This shell closes the outside of one shoulder and leg of a pool robot's handle and keeps a foam float in. Positions are out from the handle's middle and up from its pivot axis. It meets the handle's frame along a seam through 88/230, 136/238, 192/240, 215/234, 217/190, 217/105 and 193/19 mm; the frame is 62 to 63 mm wide along the top and 27 mm at the foot. The shell's nose meets the cap of the handle's grip on a slant from 88/230 to 65/243.5. The float reaches 227 mm out and 271 mm up. Three 3.5 x 16 mm screws come from the frame at 45 degrees, outward and up, with heads at 149/260, 213/182 and 212/97; one 2.9 x 13 mm screw, with its head 187 out, comes straight out at 31 up, where the parts meet 191 out. A trim strip 1.55 mm thick, a teardrop 37 mm wide at the top and 15 at the foot, is bonded on outside, from about 66 to 252 up, and stands 0.4 mm proud. The folded handle rests on the robot's bumper by this part. It sees sun and chlorine, and 20,000 a year are needed for both sides.

All three main screws lean at 45 degrees, so the shell is moulded in that direction too, and the bosses of these three come straight off the core. ASA stands the sun. Front and back are alike, so the same moulding, turned round, fits the other shoulder.

The wall is 2.8 mm. The edge follows the seam with a 0.2 mm gap, so that the screws pull up on the bosses and not on the rim. The bosses are 7 mm across, with 2.8 mm holes for thread-forming screws. The first 6 mm from each head is opened: 2.5 mm of it is the frame's, 3.9 mm wide, and the 3.5 mm in the boss tapers from 3.7 to 3.5 mm. Of the 10 mm of screw beyond, 2.8 mm is point, so about 7 mm of full thread holds, twice the screw's diameter.

The trim strip lies in a recess 1.2 mm deep. At the tip the screw runs straight out, across the mould's direction, so its 2.3 mm hole is drilled afterwards, 10.5 mm deep. Its boss lies across that direction too, and would lock in the steel above it. The core therefore needs a slide there, which draws about 18 mm straight inward before the shell comes off. As it draws along the screw's hole, and further than the hole is deep, a 2.3 mm pin on it should mould the hole too, and the drilling can go.

The model, in CadQuery:

```python
"""Shoulder shell."""

import math
import cadquery as cq

WALL = 2.5
DRAFT = 0.6  # degrees, on bosses, ribs and bores
PILOT = {2.9: 2.3, 3.5: 2.8, 4.2: 3.4}  # moulded holes for thread-forming screws
CLEAR = {2.9: 3.2, 3: 3.4, 3.5: 3.9, 4: 4.5, 4.2: 4.6, 6: 6.4}
BOSS_D = 7.5
HANDLE_ROWS = [(88, 211.5, 88, 230, 88, 257, 31), (108, 210, 110, 234.5, 110, 268, 31.2), (128, 208, 136, 238.5, 136, 273, 31.5), (148, 204.5, 165, 241, 166, 275, 32),
               (166, 198.5, 192, 240, 197, 272.5, 32), (177, 192, 208, 238, 217, 266.5, 31.5), (183, 185.5, 215, 234, 227.5, 253, 31), (188, 178, 217, 223, 230, 230, 30),
               (194, 162, 217, 190, 230, 192, 27.5), (198, 135, 217, 143, 229.5, 143, 24), (200, 105, 217, 105, 228, 105, 20.5), (199, 78, 215, 76, 225, 73, 18),
               (193, 55, 207, 52, 218.5, 47, 16), (186.5, 38, 197, 36, 209, 30, 15), (186, 19, 193, 19, 198, 13, 13.5)]
SHELL_NOSE = [(58, 230, 58, 241, 23), (73, 230, 73, 249, 29)]  # seam, outer and half depth where the shell runs out over the grip
GRIP_ROWS = [(0, 213, 30), (44, 213, 30), (66, 212.6, 30.2), (88, 211.5, 31.2)]  # the frame's grip: x, underside and half depth
GRIP_TOP = 243.5
NOSE_TIP_X = 65
NOTCH_X, NOTCH_Z = HANDLE_ROWS[0][2:4]  # the lowest corner of a shell's nose
SEAM_GAP = 0.2
SHOULDER_LAND = 31.65
DIAGONAL = cq.Vector(1, 0, 1).normalized()  # the shells come off, and their screws go in, this way
SHELL_SCREWS, SHELL_PILOT = [((100, 211), 69.5), ((194, 163), 26.5), ((199.5, 85), 17)], 16.8  # where each enters the frame, and how deep its seat lies
TIP_SCREW_Z = 31
TIP_JOINT_X = 191
TIP_PILOT = 10.5
STRIP_TOP, STRIP_TOP_R, STRIP_LOW, STRIP_LOW_R, STRIP_SINK = 236, 19, 79, 7.5, 1.2
ACROSS = cq.Vector(1, 0, 0)


def slope(angle=DRAFT):
    return math.tan(math.radians(angle))


def peg(at, way, d, length, draft=DRAFT):
    """A round boss or core pin: d across where it starts, and narrower along its way."""
    if not draft:
        return cq.Solid.makeCylinder(d / 2, length, at, way)
    return cq.Solid.makeCone(d / 2, d / 2 - length * slope(draft), length, at, way)


def flow(rows, count):
    """Rows at even steps, on curves that pass through the given ones and never overshoot them."""
    steps = [math.dist(a, b) for a, b in zip(rows, rows[1:])]
    rates = [[(v - u) / h for u, v in zip(a, b)] for a, b, h in zip(rows, rows[1:], steps)]
    slopes = [rates[0], *([2 * p * q / (p + q) if p * q > 0 else 0 for p, q in zip(a, b)] for a, b in zip(rates, rates[1:])), rates[-1]]
    out = []
    for i in range(count):
        s, k = i * sum(steps) / (count - 1), 0
        while k < len(steps) - 1 and s > steps[k]:
            s, k = s - steps[k], k + 1
        t, h = s / steps[k], steps[k]
        out.append([(1 + 2 * t) * (1 - t) ** 2 * a + t * (1 - t) ** 2 * h * p + t * t * (3 - 2 * t) * b + t * t * (t - 1) * h * q for a, b, p, q in zip(rows[k], rows[k + 1], slopes[k], slopes[k + 1])])
    return out


def arch(foot, across, up, half, rise, shape, sink=0):
    """Points of an arch over foot, from one spring to the other. shape: how full its flank and its crown are, and how far the flank leans in; sink carries it on below the foot."""
    flank, crown, lean = shape
    half, rise, foot = half + sink * lean, rise + sink, foot - up * sink
    poles = [(half, 0), (half - lean * flank * rise, flank * rise), (crown * half, rise), (0, rise)]
    side = [[sum(math.comb(3, i) * t**i * (1 - t) ** (3 - i) * p[c] for i, p in enumerate(poles)) for c in (0, 1)] for t in (k / 16 for k in range(17))]
    return [foot + across * a + up * b for a, b in side + [(-a, b) for a, b in side[-2::-1]]]


def vault(arches):
    """The solid under a smooth skin through a row of arches."""
    skin = cq.Face.makeSplineApprox(arches, tol=0.05, minDeg=3, maxDeg=3)

    def edge_at(point):
        vertex = cq.Vertex.makeVertex(*point.toTuple())
        return min(skin.Edges(), key=lambda edge: edge.distance(vertex))

    middle = arches[len(arches) // 2]
    # Trimmed to their full length, both springs run the same way
    floor = cq.Face.makeRuledSurface(*(edge_at(point).trim(0, 1) for point in (middle[0], middle[-1])))
    faces = [skin, floor]
    for points in (arches[0], arches[-1]):
        edge = edge_at(points[len(points) // 2])
        chord = cq.Edge.makeLine(edge.endPoint(), edge.startPoint())
        faces.append(cq.Face.makeFromWires(cq.Wire.assembleEdges([edge, chord])))
    return cq.Solid.makeSolid(cq.Shell.makeShell(faces)).fix()


def trimmed(boss, body, way):
    """A boss without the end that stands out of a body that way."""
    return boss.cut(max(boss.cut(body).Solids(), key=lambda end: end.Center().dot(way)))


SHELL_SHAPE = (0.8, 0.8, 0.15)


def channel(rows, inset, shape):
    """A loft of arches that spring from just behind the seam. Rows: seam x, z, crown x, z, half depth."""
    sections = []
    for k, (sx, sz, cx, cz, half) in enumerate(rows):
        a, b = rows[max(k - 1, 0)], rows[min(k + 1, len(rows) - 1)]
        up, run = cq.Vector(cx - sx, 0, cz - sz), cq.Vector(b[2] - a[2], 0, b[3] - a[3]).normalized()
        rise = up.Length - inset / max(up.normalized().cross(run).Length, 0.6)
        sections.append(arch(cq.Vector(sx, 0, sz), cq.Vector(0, 1, 0), up.normalized(), half - inset, rise, shape, 1.5 + inset / 3))
    return vault(sections)


def frame_rows(rim_z):
    """The rows of the right half of the frame, with the rim of the grip at that height."""
    rows = [(x, rim_z, x, low, half) for x, low, half in GRIP_ROWS] + [(sx, sz, ix, iz, half) for ix, iz, sx, sz, _, _, half in HANDLE_ROWS[1:]]
    return flow([(-6, rim_z, -6, *GRIP_ROWS[0][1:]), *rows], 130)


def past_seam(gap=0):
    """What lies outward of the seam between the frame and the right shell."""
    seam = [cq.Vector(x, z) for x, z, *_ in frame_rows(NOTCH_Z)]
    seam += [seam[-1] - cq.Vector(0, 5 * k) for k in range(1, 4)]
    line = [p + (b - a).normalized().cross(cq.Vector(0, 0, -1)) * gap for a, p, b in zip(seam[:1] + seam, seam, seam[1:] + seam[-1:])]
    return (
        cq.Workplane("XZ", origin=(0, 60, 0))
        .spline(line)
        .lineTo(line[-1].x, -300)
        .lineTo(600, -300)
        .lineTo(600, 600)
        .lineTo(line[0].x, 600)
        .close()
        .extrude(120)
    )


def shell_body(inset=0):
    """The blue shell of the right shoulder, or the room inset behind its skin; a negative inset lies outside it."""
    rows = flow(SHELL_NOSE + [row[2:] for row in HANDLE_ROWS], 120)
    return channel(rows if inset else rows[1:-1], inset, SHELL_SHAPE)


def past_nose(gap=0):
    """What lies outward of the slanting joint between grip and shell."""
    notch, run = cq.Vector(NOTCH_X, NOTCH_Z + gap), cq.Vector(NOSE_TIP_X - NOTCH_X, GRIP_TOP - NOTCH_Z)
    low, high = notch - run, notch + run * 2
    outline = [(low.x, low.y), (high.x, high.y), (high.x, 550), (550, 550), (550, -250), (low.x, -250)]
    return cq.Workplane("XZ", origin=(0, 60, 0)).polyline(outline).close().extrude(120)


def shell_screw_seats():
    """Where the heads of a shell's three slanting screws bear."""
    return [cq.Vector(x, 0, z) + DIAGONAL * deep for (x, z), deep in SHELL_SCREWS]


def teardrop(grow, out):
    """The outline of a leg strip, seen from the side, that far out along the diagonal."""
    top_r, low_r = STRIP_TOP_R + grow, STRIP_LOW_R + grow
    turn = math.asin((STRIP_TOP_R - STRIP_LOW_R) / (STRIP_TOP - STRIP_LOW))
    top_y, top_z = top_r * math.cos(turn), STRIP_TOP - top_r * math.sin(turn)
    low_y, low_z = low_r * math.cos(turn), STRIP_LOW - low_r * math.sin(turn)
    return (
        cq.Workplane("YZ", origin=cq.Vector(HANDLE_ROWS[8][4], 0, 0) + DIAGONAL * out)
        .moveTo(top_y, top_z)
        .lineTo(low_y, low_z)
        .threePointArc((0, STRIP_LOW - low_r), (-low_y, low_z))
        .lineTo(-top_y, top_z)
        .threePointArc((0, STRIP_TOP + top_r), (top_y, top_z))
        .close()
        .val()
    )


def strip_zone(grow=0):
    """The teardrop on the outside of the leg, swept along the diagonal with its draft."""
    return cq.Solid.makeLoft([teardrop(grow + out * slope(3), out) for out in (8, -22)], True)


def moulded_shell():
    seats = shell_screw_seats()
    shell = (
        cq.Workplane(obj=shell_body())
        .cut(shell_body(WALL + 0.3))
        .intersect(past_seam(SEAM_GAP).intersect(past_nose(SEAM_GAP)))
        .cut(strip_zone(0.15).cut(shell_body(STRIP_SINK)))
        .intersect(cq.Workplane("XY").box(600, 2 * SHOULDER_LAND, 600))
    )
    # Screw bosses
    room = shell_body(WALL - 0.5)
    for seat in seats:
        shell = shell.union(trimmed(peg(seat + DIAGONAL * WALL, DIAGONAL, BOSS_D - 0.5, 40, -DRAFT), room, DIAGONAL))
    shell = shell.union(trimmed(peg(cq.Vector(TIP_JOINT_X, 0, TIP_SCREW_Z), ACROSS, 5.8, 25, -DRAFT), room, ACROSS))
    for seat in seats:
        shell = shell.cut(peg(seat, DIAGONAL, PILOT[3.5], SHELL_PILOT, 0))
        shell = shell.cut(peg(seat, DIAGONAL, CLEAR[3.5], 2 * WALL + 1, 2))
    return shell


# A blind hole, as deep as TIP_PILOT to the point of its drill
tip_hole = (
    cq.Workplane("XY", origin=(TIP_JOINT_X, 0, TIP_SCREW_Z))
    .polyline([(0, 0), (0, PILOT[2.9] / 2), (TIP_PILOT - 0.3 * PILOT[2.9], PILOT[2.9] / 2), (TIP_PILOT, 0)])
    .close()
    .revolve(360, (0, 0, 0), (1, 0, 0))
)

result = moulded_shell().cut(tip_hole)
```
